A welding carriage stands on one side of a stiffener. This arm reaches over it from a hinge and carries the far torch on its slides.

From the hinge axis, with the arm level:
- A bush of 20 mm outside diameter sits in the hinge. The arm turns in a gap of 23.1 mm, between a friction plate and a shoulder.
- An M8 locking stud enters from the friction plate, 60 mm out.
- The slide's centre is 195 mm out and 303 mm down, on the side away from the friction plate. It is 50 mm wide and takes two M5 screws, 30 mm apart, 34 mm below its centre, in threads 10 mm deep.
- The slide's 40 mm knob has its axis 10 mm in front of the mounting face; its head lies 75 to 89 mm above the slide's centre.
- The stiffener's flange reaches 125 mm out, 225 mm or more below the hinge.
- Slide, holder and torch weigh 2.3 kg, centred about 100 mm from the mounting face.
- Spatter falls on it. 400 a year.

The knob reaches 10 mm behind the mounting face, so a leg straight down to the slide would hit it. The arm therefore bows out to 276 mm with 45 degree bends and comes back in at the foot. This also keeps it well outside the flange.

It is an A356 sand casting, a rail 42 mm wide with 4.5 mm rims and a 4.5 mm web. The pockets open toward the friction plate, so the other side is one flat face for the slide. On the pocketed side a pad round hinge and stud stands 0.5 mm above the rims and is milled to 23 mm; only this rubs on the plate. The metal there stays solid for the bush and the M8 thread.

The foot is milled to 10 mm, so M5 × 20 screws on washers reach 9 mm into the slide. The load bends it with 2.3 N m. Across the two 5.5 mm holes, 31 × 10² / 6 = 517 mm³, which gives 4.4 MPa.

The model, in FreeCAD:

```python
"""Outer arm."""

import FreeCAD as App
import Part
from FreeCAD import Vector
from math import atan2, cos, degrees, radians, tan

STOCK = 1.5  # on faces that are milled; their square edges are broken 0.3 or tumbled, and drawn sharp
DRAFT = 1.5
POCKET_DRAFT = 3
LEAD_IN = 0.5
CLEARANCE = {2.5: 2.9, 3: 3.4, 4: 4.5, 5: 5.5, 6: 6.6, 8: 9}
RAIL = 42
RIM = 4.5
RIB = 4
WEB = 4.5
ARM_T = 23
FOOT_T = 10
RIM_DROP = 0.5  # the cast rims lie this far under the milled pads
HINGE_BUSH_D = 20
LOCK_RADIUS = 60
ARM_PATH = [(0, 0), (-195, 0), (-276, -81), (-276, -215), (-195, -296), (-195, -345)]
ARM_SLIDE_Z = -303
MOUNT_PITCH, MOUNT_Z = 30, -34
Y = Vector(0, 1, 0)
Z = Vector(0, 0, 1)
FAR = 700


def across(y=0):
    """The plane of x and z at y."""
    return App.Placement(Vector(0, y, 0), App.Rotation(Vector(1, 0, 0), 90))


def outline(corners, plane, inset=0):
    """A closed wire through corners (a, b) or (a, b, radius), moved inwards by an inset."""
    corners = list(corners)
    if sum(p[0] * q[1] - q[0] * p[1] for p, q in zip(corners, corners[1:] + corners[:1])) < 0:
        corners.reverse()
    points = [Vector(c[0], c[1], 0) for c in corners]
    bends = []
    for corner, last, point, following in zip(corners, points[-1:] + points[:-1], points, points[1:] + points[:1]):
        before = (point - last).normalize()
        after = (following - point).normalize()
        point = point + Z.cross(before + after) * (inset / (1 + before.dot(after)))
        radius = corner[2] if len(corner) > 2 else 0
        if radius:
            radius += -inset if before.cross(after).z > 0 else inset
            half = before.getAngle(after) / 2
            middle = point + (after - before).normalize() * (radius / cos(half) - radius)
            bend = [point - before * (radius * tan(half)), middle, point + after * (radius * tan(half))]
        else:
            bend = [point]
        bends.append([plane.multVec(p) for p in bend])
    edges = []
    for last, bend in zip(bends[-1:] + bends[:-1], bends):
        edges.append(Part.LineSegment(last[-1], bend[0]).toShape())
        if len(bend) > 1:
            edges.append(Part.Arc(*bend).toShape())
    return Part.Wire(edges)


def slot(start, end, width, y):
    """A slot along x, from the centre at start to the centre at end, with end < start."""
    r = width / 2
    a, b = Vector(start, y, r), Vector(end, y, r)
    c, d = Vector(end, y, -r), Vector(start, y, -r)
    return Part.Wire([
        Part.LineSegment(a, b).toShape(),
        Part.Arc(b, Vector(end - r, y, 0), c).toShape(),
        Part.LineSegment(c, d).toShape(),
        Part.Arc(d, Vector(start + r, y, 0), a).toShape()])


def beside(path, distance):
    """The corners of the line that runs at a distance to the left of a path."""
    ways = [(Vector(*b, 0) - Vector(*a, 0)).normalize() for a, b in zip(path, path[1:])]
    corners = []
    for point, before, after in zip(path, ways[:1] + ways, ways + ways[-1:]):
        corner = Vector(*point, 0) + Z.cross(before + after) * (distance / (1 + before.dot(after)))
        corners.append((corner.x, corner.y))
    return corners


def turns(path):
    """The angle through which a path turns left at each inner corner."""
    ways = [atan2(b[1] - a[1], b[0] - a[0]) for a, b in zip(path, path[1:])]
    return [(degrees(b - a) + 180) % 360 - 180 for a, b in zip(ways, ways[1:])]


def edges_of(path, width, inner, outer):
    """The left and right edges of a strip along a path, with a radius inside and outside each bend."""
    bends = [0, *turns(path), 0]
    return [[(*p, (inner if turn * side > 0 else outer) if turn else 0) for p, turn in zip(beside(path, side * width / 2), bends)] for side in (1, -1)]


def drafted(corners, start, end, taper=DRAFT, root=0, tip=0):
    """A solid drawn from y = start to y = end with draft, its edges rounded at the root and the tip."""
    inset = abs(end - start) * tan(radians(taper))
    solid = Part.makeLoft([outline(corners, across(start)), outline(corners, across(end), inset)], True, True)
    for radius, y in ((root, start), (tip, end)):
        if radius:
            rim = [e for e in solid.Edges if all(abs(v.Y - y) < 1e-3 for v in e.Vertexes)]
            solid = solid.makeFillet(radius, rim)
    return solid


def bays(path, legs):
    """The pockets between the rims and ribs of a rail, in some legs of its path."""
    left, right = beside(path, RAIL / 2 - RIM), beside(path, RIM - RAIL / 2)
    pockets = []
    for k in legs:
        way = (Vector(*path[k + 1], 0) - Vector(*path[k], 0)).normalize()
        step = RIB / 2
        corners = [Vector(*p, 0) + way * s for p, s in ((left[k], step), (left[k + 1], -step), (right[k + 1], -step), (right[k], step))]
        pockets.append([(c.x, c.y, 3.2) for c in corners])
    return pockets


def rail(plan, pockets, thickness, path):
    """A ribbed rail as cast, with stock on its flat side and a small round pad at each end of each rib."""
    part = drafted(plan, STOCK, RIM_DROP - thickness, root=3.5, tip=1.5)
    for pocket in pockets:
        part = part.cut(drafted(pocket, -thickness, -WEB, POCKET_DRAFT, tip=2.2))
    pads = []
    for side in (-1, 1):
        for x, z in beside(path, side * (RAIL / 2 - RIM + 0.5))[1:-1]:
            pads.append(Part.makeCone(4.2 / 2, 3.8 / 2, 1.4, Vector(x, RIM_DROP + 1 - thickness, z), -Y))
    return part.multiFuse(pads).removeSplitter()


def pad(start, end, width, y):
    """A raised face that is milled level."""
    length = 2 + STOCK
    inset = length * tan(radians(4))
    return Part.makeLoft([slot(start, end, width, y), slot(start, end, width - 2 * inset, y - length)], True, True)


ARM_FOOT_X, ARM_FOOT_TOP, ARM_TAPER_Z = ARM_PATH[-1][0], ARM_SLIDE_Z - 5, -240


def arm_casting():
    """About its hinge, lying level."""
    left, right = edges_of(ARM_PATH, RAIL, 5, 9)
    left[-1], right[-1] = (*left[-1][:2], 5), (*right[-1][:2], 5)
    root = [(RAIL / 2, s * RAIL / 2, RAIL / 2 - 0.5) for s in (1, -1)]
    pockets = bays([(-LOCK_RADIUS - 12, 0), *ARM_PATH[1:]], range(4))
    arm = rail(root + left[1:] + right[:0:-1], pockets, ARM_T, ARM_PATH[:-1])
    thin = [(-ARM_T - 1, ARM_TAPER_Z), (-FOOT_T - STOCK, ARM_PATH[-2][1] - 6, 20), (-FOOT_T - STOCK, -FAR), (-ARM_T - 1, -FAR)]
    side = App.Placement(Vector(-FAR, 0, 0), App.Rotation(Vector(1, 1, 1), 120))
    arm = arm.cut(Part.Face(outline(thin, side)).extrude(Vector(2 * FAR, 0, 0)))
    return arm.fuse(pad(0, -LOCK_RADIUS + 6, 36, 2 - ARM_T)).removeSplitter()


arm = arm_casting()
arm = arm.common(Part.makeBox(2 * FAR, ARM_T, 2 * FAR, Vector(-FAR, -ARM_T, -FAR)))
arm = arm.cut(Part.makeBox(2 * FAR, FAR - FOOT_T, FAR + ARM_FOOT_TOP, Vector(-FAR, -FAR, -FAR)))

# hinge bush
bore_d = HINGE_BUSH_D - 0.03
mouth = HINGE_BUSH_D + 2 * LEAD_IN
arm = arm.cut(Part.makeCylinder(bore_d / 2, ARM_T + 1, Vector(0, 0, 0), -Y))
arm = arm.cut(Part.makeCone(mouth / 2, bore_d / 2, (mouth - bore_d) / 2, Vector(0, 0, 0), -Y))

# slide screws
for x in (-1, 1):
    at = Vector(ARM_FOOT_X + x * MOUNT_PITCH / 2, 1, ARM_SLIDE_Z + MOUNT_Z)
    arm = arm.cut(Part.makeCylinder(CLEARANCE[5] / 2, FOOT_T + STOCK + 2, at, -Y))

# lock stud
arm = arm.cut(Part.makeCylinder(8 / 2, ARM_T + 2, Vector(-LOCK_RADIUS, 1, 0), -Y))

result = arm.removeSplitter()
Part.show(result)
```
